This is the front cover of a plate flipper's control cabinet. It has no switches. Fitters take it off alone, often with one hand.

Distances run from the neighbouring post's centreline, heights from the floor. It closes onto a flat rim from 17 to 779 mm and from z = 188 up to 9 mm under a roof that climbs at 9.3° toward the post, from z = 414 at 780 mm. A foam gasket 20 mm wide goes round its edge, squeezed by 1.2 mm. A 580 mm stiffening rib will be added along the top inside.

At z = 200, M6 threads wait at 100, 402 and 704 mm, and 5 mm slotted spring pins at 250 and 550 mm stand 2 mm proud of the cover's outside. Two quarter-turn locks, 22 mm round with flats 20 mm apart, sit at 80 mm, z = 474, and 725 mm, z = 368. An M6 earth stud goes at 80 mm, z = 414. Sparks and grit; 40 a year.

One-handed removal asks for a light sheet that doesn't drop when its screws come out. So the cover is a flat, laser-cut blank of 2.66 mm S235. Two 6 mm holes set it on the pins, which carry its weight while the locks hold its top and the fitter takes out the screws.

On pins that stand 2 mm proud, the cover can't safely be taken off with one hand. Its 4.4 kg are centred near z = 330, 130 mm above the pins, so it tips outward off their 2 mm ends when the second lock opens. The cabinet's designer is therefore asked for pins 30 mm long that stand 12 mm proud: the cover then leans out by about 10°, jams on them and stays there until it is lifted off. A spring pin's free end can also measure 5.6 mm, too thick for a 5.5 mm hole, so both holes are 6 mm.

The outline follows the rim: 762 mm long, with its top edge parallel to the roof, from z = 405 to 530. There are no folded edges, because the rim keeps the gasket's land flat and the added rib presses the foam between the locks.

Three 6.6 mm holes along the bottom take the screws, and the locks pull in the top. Their holes are 22.3 mm round with flats 20.3 mm apart, so the lock bodies can't turn with the key. The earth stud has its own 6.6 mm hole. The highest corner is rounded by 20 mm, the others by 4 mm.

The part in CadQuery (millimetres):

```python
"""Control cover. x is the distance from the post's centreline, counted negative; y is the height from the floor, and the outside faces z."""

import math
import cadquery as cq

T3 = 2.66
CLEAR = {5: 5.5, 6: 6.6, 8: 9, 10: 11, 12: 13.5, 16: 17.5}  # clearance holes
CAB_X = -780
CAB_Z = 414
CAB_SLOPE = 9.3
COVER_LOW, COVER_END, COVER_DROP = 188, -17, 9
COVER_SCREWS = [(-402 + 302 * k, 200) for k in (-1, 0, 1)]
COVER_PINS, PIN_HOLE = [(-550, 200), (-250, 200)], 6  # the cover stands on 5 mm spring pins, whose free ends can measure 5.6 mm
LOCK_X = (-725, -80)
LOCK_DROP = 55
LOCK_D = 22
LOCK_FLAT = 20
EARTH_STUD = (-80, 414)


def tan(degrees):
    return math.tan(math.radians(degrees))


def roof_z(x):
    """Height of the cabinet's roof."""
    return CAB_Z + (x - CAB_X) * tan(CAB_SLOPE)


LOCKS = [(x, round(roof_z(x)) - LOCK_DROP) for x in LOCK_X]

left, right = CAB_X + 1, COVER_END

cover = (
    cq.Workplane("XY")
    .polyline([
        (left, COVER_LOW),
        (right, COVER_LOW),
        (right, roof_z(right) - COVER_DROP),
        (left, roof_z(left) - COVER_DROP),
    ])
    .close()
    .pushPoints([*COVER_SCREWS, EARTH_STUD])
    .circle(CLEAR[6] / 2)
    .pushPoints(COVER_PINS)
    .circle(PIN_HOLE / 2)
    .extrude(T3)
    .edges("|Z")
    .edges(">Y")
    .fillet(20)
)

lock_holes = (
    cq.Workplane("XY")
    .pushPoints(LOCKS)
    .circle(LOCK_D / 2 + 0.15)
    .extrude(T3)
    .intersect(
        cq.Workplane("XY")
        .pushPoints(LOCKS)
        .rect(LOCK_FLAT + 0.3, 2 * LOCK_D)
        .extrude(T3)
    )
)

result = cover.cut(lock_holes)
```
